A slotted stay stops the door of a switch box at 104 degrees. This lug joins the stay to the door.
- Door: 2 mm steel sheet. The lug is fixed to its flat inner face.
- Stay: turns on a brass bush held by a 6 mm rivet. The rivet's upright axis stands 20 mm behind the door's inner face. The bush's upper end, on which the lug sits, is 28.4 mm above the door's lower edge.
- Load: a 300 N tug near the open door's free edge, 500 mm from the hinge, meets the stay's 108 mm lever. The stay then pulls with 300 x 500 / 108 = 1,390 N, level, at 42 degrees to the door and toward the hinge.
- Indoors. 1,000 a year.

The weak part here is the door's thin sheet, not the lug, so the lug is broad where it meets the door. Its foot is 70 mm wide and tapers to 20 mm beyond the rivet.

The stay's pull splits into 930 N away from the door and 1,030 N along it, and the second acts 20 mm out. At the end of the foot the sheet sees 930 / 70 + 1,030 x 20 x 6 / 70² = 39 N per mm of weld. A foot only 20 mm wide would put about 356 N/mm there.

The lug is a flat piece of 4 mm S235, laser cut, welded on and powder coated with the door. The rivet bears on it with 1,390 / (6 x 4) = 58 N/mm², so ordinary steel is plenty. The 6.2 mm hole has 8.9 mm of metal beyond it.

The part in OpenSCAD (millimetres):

```openscad
// Stay lug. The origin is on the rivet's axis, at the lug's underside; the foot meets the door's inner face at y = -20.

$fn = 96;

T = 2;
STAY_AT = [-110, 22];  // the rivet's axis, from the box's middle and the door's outer face
PLATE_T = 4;

BORE_D = 6.2;
eps = 0.01;

points = [
    [-35, T - STAY_AT.y],
    [35, T - STAY_AT.y],
    [10, 12],
    [-10, 12]
];

difference() {
    linear_extrude(PLATE_T)
        polygon(points);
    translate([0, 0, -eps])
        cylinder(d = BORE_D, h = PLATE_T + 2 * eps);
}
```
